Turning a wheel on top of a submersible's hatch has to turn the latch inside. This shaft joins them through the lid. Positions in mm from the outer face of the lid's gland, inward positive.
- The gland is 80 long, with a bush of 22.35 bore and a 22 x 3 O-ring at each end. The shaft goes in from the cabin side.
- Four hubs of 22.25 bore are each held by an 8 mm cross pin: wheel at -80, collar at -16.2, stop arm at 93.5, latch hub at 179.
- The wheel's hub ends at -95 and the latch hub at 225.
- Cabin pressure can pull the shaft inward with 10 kN; the sea adds 1.2 kN.
- Two hands on the wheel give up to 50 N m.
- Salt water outside; two a year.

The bushes call for a 22.2 mm shaft, and bright 316 bar of 22.225 mm comes in that size with a surface fit for O-rings. So I saw off 320 mm, from the wheel's outer end to the latch hub's inner end, and chamfer both ends by 1 mm. There are no shoulders to turn, because the pinned collar takes the inward load.

The cross holes are the weak sections. Each leaves about 213 mm², so 11.2 kN makes 53 MPa, well under yield. Torsion from 50 N m adds about 23 MPa in the plain bar.

The holes also threaten the seals. On the way in, those for the wheel and the collar pass both O-rings, and a sharp rim would shave them. All four are therefore countersunk to 11 mm and polished. All but the wheel's are reamed together with their hubs, which also sets the end play.

The model, in CadQuery:

```python
"""Latch spindle."""

import cadquery as cq

T19 = 19.05
BAR_D = 22.225
SILL_Z = 865  # sealing face
FACING = 1.5
RING_T = T19 - FACING
CATCH_DROP = 6.3
LID_GLAND_Z = 1030
HATCH_WHEEL_Z = 1095
DOG_SEAT = 20
DOG_PIN_Z = 46
TRACK_D = 32
DOG_SLACK = 0.1  # under the catches, once the sea has seated the lid; afloat the seal takes it up, and the lid tilts about its hinge
DOG_Z = SILL_Z - RING_T - CATCH_DROP - DOG_SLACK - TRACK_D / 2
DOG_HUB_Z = DOG_Z - DOG_SEAT
GLAND_L = 80
BUSH_FLANGE_T = 4
COLLAR_L = 24
END_PLAY = 0.2
PIN_D = 8
PIN_SINK_D = 11  # a cross hole that has to pass the O-rings is countersunk and polished
HANDWHEEL_HUB = 30

LEVER_Z = GLAND_L + BUSH_FLANGE_T
COLLAR_Z = -BUSH_FLANGE_T - END_PLAY - COLLAR_L
SPINDLE_ENDS = (LID_GLAND_Z - HATCH_WHEEL_Z - HANDWHEEL_HUB, LID_GLAND_Z - DOG_HUB_Z)


def sunk_hole(z):
    """A cross hole for a pin, with no edge that could shave an O-ring."""
    over = 1  # the cutter runs out past the bar
    mouth_r, mouth_y = PIN_SINK_D / 2 + over, BAR_D / 2 + over
    neck_y = mouth_y - (mouth_r - PIN_D / 2)
    return (
        cq.Workplane("XY")
        .polyline([
            (0, -mouth_y),
            (mouth_r, -mouth_y),
            (PIN_D / 2, -neck_y),
            (PIN_D / 2, neck_y),
            (mouth_r, mouth_y),
            (0, mouth_y),
        ])
        .close()
        .revolve(360, (0, 0), (0, 1))
        .translate((0, 0, z))
    )


pins = [SPINDLE_ENDS[0] + HANDWHEEL_HUB / 2, COLLAR_Z + COLLAR_L / 2, LEVER_Z + T19 / 2, SPINDLE_ENDS[1] - DOG_PIN_Z]

result = (
    cq.Workplane("XY", origin=(0, 0, SPINDLE_ENDS[0]))
    .circle(BAR_D / 2)
    .extrude(SPINDLE_ENDS[1] - SPINDLE_ENDS[0])
    .edges("%CIRCLE")
    .chamfer(1)
)
for z in pins:
    result = result.cut(sunk_hole(z))
```
